- Insulates one end of a stator tooth from its coil and guides the wire while it is wound. The same piece serves both ends: 2.4 million a year.
- Datum: end face of the steel pack, z = 0, outward positive; x is the distance from the motor's axis along the tooth.
- Steel: twelve teeth, 30° apart, each 4.2 wide from x = 19.9 to 25.1, bore radius 19; hole of 1.3 at x = 26.2; studs of 1.12, 0.25 high, at x = 21.3 and 23.6.
- Slot liners, 0.15 thick, lie on both sides of the tooth, stand 2.35 out of the steel and must not creep endways.
- Coil: between x = 20.05 and 24.95, 3.65 deep, wound under tension.
- At the rear, a 0.8 mm terminal pin with a knurled shank stands at x = 25.85, and a connection board lies at z = 6.6.
- Housing bore: at the front, radius 27.5 up to z = 6.3 and 26.5 beyond, with a bearing boss of radius 20.5 from z = 6.5 outward; at the rear, radius 28.
- 155 °C, potted in epoxy.

The temperature picks the material: PPS-GF40 bears 155 °C and flows into thin walls, where PBT would be at its limit. It is moulded, parted at the liner ledge.

The foot is as wide as the tooth and 2.4 mm high, so the liners run on past the steel. Above it the crown widens to 4.5 mm. That 0.15 mm step on each side covers the liner's edge and stops it, with 0.05 mm of play. The crown's top, at 2.75 mm, has 0.3 mm corners for the wire.

An inner flange and an outer wall, both 5.7 mm high, hold the coil. The coil itself reaches 2.75 + 3.65 = 6.4 mm, so two small standoffs rise to 6.6. They hold the top layers and carry the board clear of them.

A peg of 1.2 mm locates the cap in the yoke, and a hollow underneath clears the studs. The pin's hole is 2.6 mm deep.

The model, in FreeCAD:

```python
"""Stator insulator."""

import math
import FreeCAD as App
import Part
from FreeCAD import Vector

FRAME = 60
DRAFT = 1
HALF = FRAME / 2
TOOTH_W = 4.2
TOOTH_SHOE = 19.9
TOOTH_ROOT = 25.1
SLOT_R = 0.25
TOOTH_LOCKS = (21.3, 23.6)
PEG_R = 26.2
PEG_D = 1.2
PEG_L = 1.5
LINER_T = 0.15
LINER_OVER = 2.35
LINER_PLAY = 0.05
SADDLE_H, SADDLE_R, SADDLE_HOLLOW, FLANGE_FROM, FLANGE_W, FLANGE_H = 2.75, 0.3, (3.7, 1.6, 1.5), 19.1, 8.8, 5.7
WALL_D, WALL_W, WALL_H, STANDOFF, STANDOFF_PITCH, STANDOFF_H = 54, 11.6, 5.7, (1, 2.4), 5.4, 6.6
PIN_R = 25.85
PIN_D = 0.8
PIN_DEEP = 2.6
LEDGE_H = LINER_OVER + LINER_PLAY
COIL_FROM, COIL_TO = TOOTH_SHOE + LINER_T, TOOTH_ROOT - LINER_T
Z_AXIS = Vector(0, 0, 1)


def drafted(start, length, width, height, angle):
    """The rectangle raised along z, its sides leaning in by the angle."""
    lean = height * math.tan(math.radians(angle))
    wires = []
    for z, inset in ((0, 0), (height, lean)):
        x1, x2, y = start + inset, start + length - inset, width / 2 - inset
        wires.append(Part.makePolygon([
            Vector(x1, -y, z), Vector(x2, -y, z), Vector(x2, y, z), Vector(x1, y, z), Vector(x1, -y, z)]))
    return Part.makeLoft(wires, True, True)


def yoke_wall(start, height):
    block = Part.makeBox(HALF - start, WALL_W, height, Vector(start, -WALL_W / 2, 0))
    disc = Part.makeCylinder(WALL_D / 2, height).rotated(Vector(), Z_AXIS, 180)
    return block.common(disc)


def drafted_yoke_wall(start, height, angle):
    block = drafted(start, HALF - start, WALL_W, height, angle)
    top_r = WALL_D / 2 - height * math.tan(math.radians(angle))
    disc = Part.makeCone(WALL_D / 2, top_r, height).rotated(Vector(), Z_AXIS, 180)
    return block.common(disc)


def saddle_hollow():
    length, width, height = SADDLE_HOLLOW
    r = width / 2
    top_r = r - height * math.tan(math.radians(DRAFT))
    middle = sum(TOOTH_LOCKS) / 2
    x1, x2 = middle - length / 2 + r, middle + length / 2 - r
    section = Part.makePolygon([
        Vector(x1, -r, 0), Vector(x1, r, 0), Vector(x1, top_r, height), Vector(x1, -top_r, height), Vector(x1, -r, 0)])
    hollow = Part.Face(section).extrude(Vector(x2 - x1, 0, 0))
    ends = []
    for x, turn in ((x1, 90), (x2, -90)):
        end = Part.makeCone(r, top_r, height, Vector(x, 0, 0), Z_AXIS, 180)
        ends.append(end.rotated(Vector(x, 0, 0), Z_AXIS, turn))
    return hollow.multiFuse(ends).removeSplitter()


def make_stator_insulator():
    """The end cap of one tooth. Its foot continues the tooth under the liners' ends, and a ledge all round the foot stops them."""
    foot = Part.makeBox(TOOTH_SHOE - FLANGE_FROM, FLANGE_W, LEDGE_H, Vector(FLANGE_FROM, -FLANGE_W / 2, 0))
    tooth = Part.makeBox(TOOTH_ROOT - FLANGE_FROM, TOOTH_W, LEDGE_H, Vector(FLANGE_FROM, -TOOTH_W / 2, 0))
    foot = foot.multiFuse([tooth, yoke_wall(TOOTH_ROOT, LEDGE_H)]).removeSplitter()
    corners = [e for e in foot.Edges
               if abs(abs(e.CenterOfMass.y) - TOOTH_W / 2) < 1e-4 and abs(e.CenterOfMass.z - LEDGE_H / 2) < 1e-4]
    foot = foot.makeFillet(SLOT_R, corners)

    crown_w = TOOTH_W + 2 * LINER_T
    crown = Part.makeBox(TOOTH_ROOT - TOOTH_SHOE, crown_w, SADDLE_H - LEDGE_H, Vector(TOOTH_SHOE, -crown_w / 2, LEDGE_H))
    shoulders = [e for e in crown.Edges
                 if abs(abs(e.CenterOfMass.y) - crown_w / 2) < 1e-4 and abs(e.CenterOfMass.z - SADDLE_H) < 1e-4]
    crown = crown.makeFillet(SADDLE_R, shoulders)

    flange = drafted(FLANGE_FROM, COIL_FROM - FLANGE_FROM, FLANGE_W, FLANGE_H - LEDGE_H, 0.5)
    flange.translate(Vector(0, 0, LEDGE_H))
    wall = drafted_yoke_wall(COIL_TO, WALL_H - LEDGE_H, 0.5)
    wall.translate(Vector(0, 0, LEDGE_H))

    # these hold the top layers and carry the connection board
    standoff = drafted(COIL_TO + LINER_PLAY, STANDOFF[0], STANDOFF[1], STANDOFF_H - WALL_H, DRAFT)
    standoffs = [standoff.translated(Vector(0, y, WALL_H)) for y in (-STANDOFF_PITCH / 2, STANDOFF_PITCH / 2)]

    peg = Part.makeCylinder(PEG_D / 2, PEG_L, Vector(PEG_R, 0, -PEG_L))
    insulator = foot.multiFuse([crown, flange, wall, peg] + standoffs).removeSplitter()

    # the hollow goes over the end sheet's studs
    insulator = insulator.cut(saddle_hollow())
    insulator = insulator.cut(Part.makeCylinder(PIN_D / 2, PIN_DEEP, Vector(PIN_R, 0, WALL_H - PIN_DEEP)))
    return insulator.removeSplitter()


result = make_stator_insulator()
Part.show(result)
```
